The track of a small crawler chassis is kept tight by a grease ram that pushes forward on the idler. This part stands across the side beam and takes the ram's thrust.

Requirements, measured from the beam's middle plane and the ground:

- Beam: folded from 7.94 mm plate, inside width 204.1 mm, ceiling at 327.1 mm. The folds round off each upper corner over 23.7 mm of both faces.
- Ram: axis at 257 mm height. It ends in a ball of 16 mm radius with a 14 mm pilot, and must be able to rock, because welded parts are never quite square.
- Roller below: 138 mm diameter, axis at 122 mm height, treads out to 72 mm each side. Its hub, 76 mm in diameter, continues to 80 mm.
- Stay behind: an upright 6.35 mm plate along the beam, 56 mm inboard of the middle plane. It is welded to this part's rear face from 197 to 317 mm height, and to the beam and its end plate.
- Thrust: 47 kN rearward at the end of the recoil.
- Mud may enter from below.
- Quantity: 300 a year.

The thrust lands in the middle of a plate held at the walls, so bending sets the thickness. I take 19.05 mm S355. At the ram's axis the plate is 130 mm high, less 28 mm for the socket. The walls are too thin to clamp it, so I count them as mere supports. From wall to wall it would see 47,000 × 203.5 / 4 = 2.4 kNm, or 388 MPa, and S355 of this thickness yields at 345 MPa. The stay behind it shortens the span: between stay and outer wall it sees 47,000 × 56 × 102 / 158 = 1.7 kNm, or 275 MPa, and the weld along the ceiling relieves it further. The plate therefore needs its weld to the stay.

The outline is laser cut, 203.5 mm wide, which leaves 0.3 mm at each wall for fitting. The upper corners are cut off by 25 mm to clear the beam's folds. The lower edge is at 197 mm, 6 mm above the roller's highest point. Beside the treads two legs reach down to 170 mm, for longer welds on the walls.

The socket is an 18 mm hole with a 90° countersink, 28 mm across. The ball seats on a circle of 22.6 mm in the cone and can rock there, while the hole locates the pilot with 2 mm of play all round.

CAD program (CadQuery, mm):

```python
"""Bulkhead. Takes the ram's thrust, above the rear roller. Drawn lying down: x from the beam's middle plane, y the height above the ground; the face with the socket is on top here, and looks forward in the beam"""

import cadquery as cq

LUG_TOP = 31
INSIDE = -22
IDLER_CORD_R = 226
IDLER_Z = LUG_TOP + IDLER_CORD_R
ROLLER_D = 138
ROLLER_Z = LUG_TOP - INSIDE + ROLLER_D / 2
THIN = 7.94
THICK = 19.05
BEAM_W = 220
BEAM_TOP = 335
BEAM_INSIDE = BEAM_W - 2 * THIN
SNIPE = 25
ROLLER_GAP = 6
BULKHEAD_LEG_W = 22
BULKHEAD_LEG_Z = 170
WELD_GAP = 0.3  # at each wall, for fitting
INSERT_W = BEAM_INSIDE - 2 * WELD_GAP
SOCKET_BORE = 18
SOCKET_D = 28


def both_sides(points):
    """A half outline, completed across its first axis' zero."""
    return [*points, *((-a, b) for a, b in reversed(points))]


top, half, bottom = BEAM_TOP - THIN, INSERT_W / 2, ROLLER_Z + ROLLER_D / 2 + ROLLER_GAP
leg = [(half - BULKHEAD_LEG_W - 8, bottom), (half - BULKHEAD_LEG_W, BULKHEAD_LEG_Z), (half, BULKHEAD_LEG_Z)]
plate = (
    cq.Workplane("XY")
    .polyline(both_sides([*leg, (half, top - SNIPE), (half - SNIPE, top)]))
    .close()
    .extrude(-THICK)
    .edges("|Z")
    .filter(lambda e: abs(e.Center().y - bottom) < 0.01)
    .fillet(10)
    .pushPoints([(0, IDLER_Z)])
    .cskHole(SOCKET_BORE, SOCKET_D, 90)
)

result = plate
```
